The front end of a laser's housing needs a wall that also carries two controls. The housing is a folded steel hood of 1.5 mm sheet, painted, and open at the bottom. Inside it is 138 mm wide and 132.5 mm high above its lower edge. Both upper corners are cut off at 45 degrees, 16 mm each way, with bends of 2 mm inside radius.

With zero at the middle of the lower edge, the operator wants:
- a current meter centred 83 mm up. Its bezel is 72 x 43 mm and its body 68 x 39 mm. It snaps in, and its barbs catch 1.6 mm behind the bezel;
- a power knob 25 mm up, on a 22 mm threaded neck with a nut behind.

The wall keeps lint and hands away from high voltage and must be earthed through the hood. We need 300 a year.

High voltage behind the wall calls for metal with a sure path to earth, so I weld a steel plate into the hood. It is DC01, like any folded cover sheet, and laser-cut flat with both openings in one pass.

The meter sets the thickness. Its barbs catch at 1.6 mm, and bare 1.5 mm sheet lets them snap in with little play. Paint on both faces would spoil that: a powder coat of 0.06 to 0.08 mm a side makes 1.62 to 1.66 mm. So the back is masked for 5 mm around the meter's opening when the welded hood is painted, which leaves 1.58 mm at most on sheet of 1.50 mm. Cold-rolled sheet may come about 0.08 mm thicker, which would make 1.66 mm again, so I cut this plate only from sheet that measures 1.50 mm or less.

The outline follows the inside of the hood, 138 x 132.5 mm with the two slanted corners. The four bends there get 2 mm radii so that the plate seats fully. It ends level with the hood's lower edge.

The meter's opening is 68.3 x 39.3 mm: 0.15 mm a side around the body, and hidden by the bezel. The knob's hole is 22.4 mm. Between the two openings 27 mm of sheet remain, enough for the nut behind and for fingers in front.

CAD program (build123d, mm):

```python
"""Front panel. The middle of its lower edge lies at X -23.5, Z 267; its front face lies at Y -77 and looks towards -Y."""

from build123d import *

RIGHT = (1, 0, 0)
BACK = (0, 1, 0)
UP = (0, 0, 1)
ADD, CUT = Mode.ADD, Mode.SUBTRACT
BASE = (Align.CENTER, Align.CENTER, Align.MIN)
SHEET = 1.5


def around(middle, size):
    return (middle - size / 2, middle + size / 2)


def toward(at, way):
    return Plane(origin=at, z_dir=way).location


HOUSE_X = (-94, 47)
HOUSE_Y = (-77, 1320)
HOUSE_Z = (267, 401)
HOUSE_CHAMFER = 17
HOUSE_MID = sum(HOUSE_X) / 2
METER, METER_Z, KNOB_Z = (72, 43), 350, 292


def flat(axis, at):
    return {"X": Plane.YZ.offset(at), "Y": Plane.XZ.offset(-at), "Z": Plane.XY.offset(at)}[axis]


def outline(plane, corners):
    """A sketch from corners (u, v) or (u, v, radius)."""
    with BuildSketch(plane) as sketch:
        Polygon(*(c[:2] for c in corners), align=None)
        for corner in corners:
            if len(corner) > 2 and corner[2]:
                fillet(sketch.vertices().sort_by_distance((*corner[:2], 0))[0], corner[2])
    return sketch.sketch


def rectangle(u, v, r=0):
    return [(u[0], v[0], r), (u[1], v[0], r), (u[1], v[1], r), (u[0], v[1], r)]


def prism(axis, corners, span, mode=ADD):
    extrude(outline(flat(axis, span[0]), corners), span[1] - span[0], dir={"X": RIGHT, "Y": BACK, "Z": UP}[axis], mode=mode)


def block(x, y, z, mode=ADD, r=0):
    prism("Z", rectangle(x, y, r), z, mode)


def rod(d, at, way, length, mode=ADD):
    with Locations(toward(at, way)):
        Cylinder(d / 2, length, align=BASE, mode=mode)


def bore(d, at, way, length):
    rod(d, at, way, length, CUT)


def beside(path, t):
    """The open path moved by t to its left."""
    ways = [(Vector(b) - Vector(a)).normalized() for a, b in zip(path, path[1:])]
    lefts = [Vector(-w.Y, w.X) for w in ways]
    shifts = [lefts[0], *((a + b) / (1 + a.dot(b)) for a, b in zip(lefts, lefts[1:])), lefts[-1]]
    return [(p[0] + s.X * t, p[1] + s.Y * t) for p, s in zip(path, shifts)], [a.cross(b).Z for a, b in zip(ways, ways[1:])]


HOUSE = [(HOUSE_X[1], HOUSE_Z[0]), (HOUSE_X[1], HOUSE_Z[1] - HOUSE_CHAMFER), (HOUSE_X[1] - HOUSE_CHAMFER, HOUSE_Z[1]),
         (HOUSE_X[0] + HOUSE_CHAMFER, HOUSE_Z[1]), (HOUSE_X[0], HOUSE_Z[1] - HOUSE_CHAMFER), (HOUSE_X[0], HOUSE_Z[0])]


def house_end(y):
    inside = beside(HOUSE, SHEET)[0]
    prism("Y", [inside[0], *((*c, 2) for c in inside[1:-1]), inside[-1]], (y, y + SHEET))


with BuildPart() as part:
    house_end(HOUSE_Y[0])
    block(around(HOUSE_MID, METER[0] - 3.7), (HOUSE_Y[0], HOUSE_Y[0] + SHEET), around(METER_Z, METER[1] - 3.7), CUT)
    bore(22.4, (HOUSE_MID, HOUSE_Y[0], KNOB_Z), BACK, SHEET)

result = part.part
```
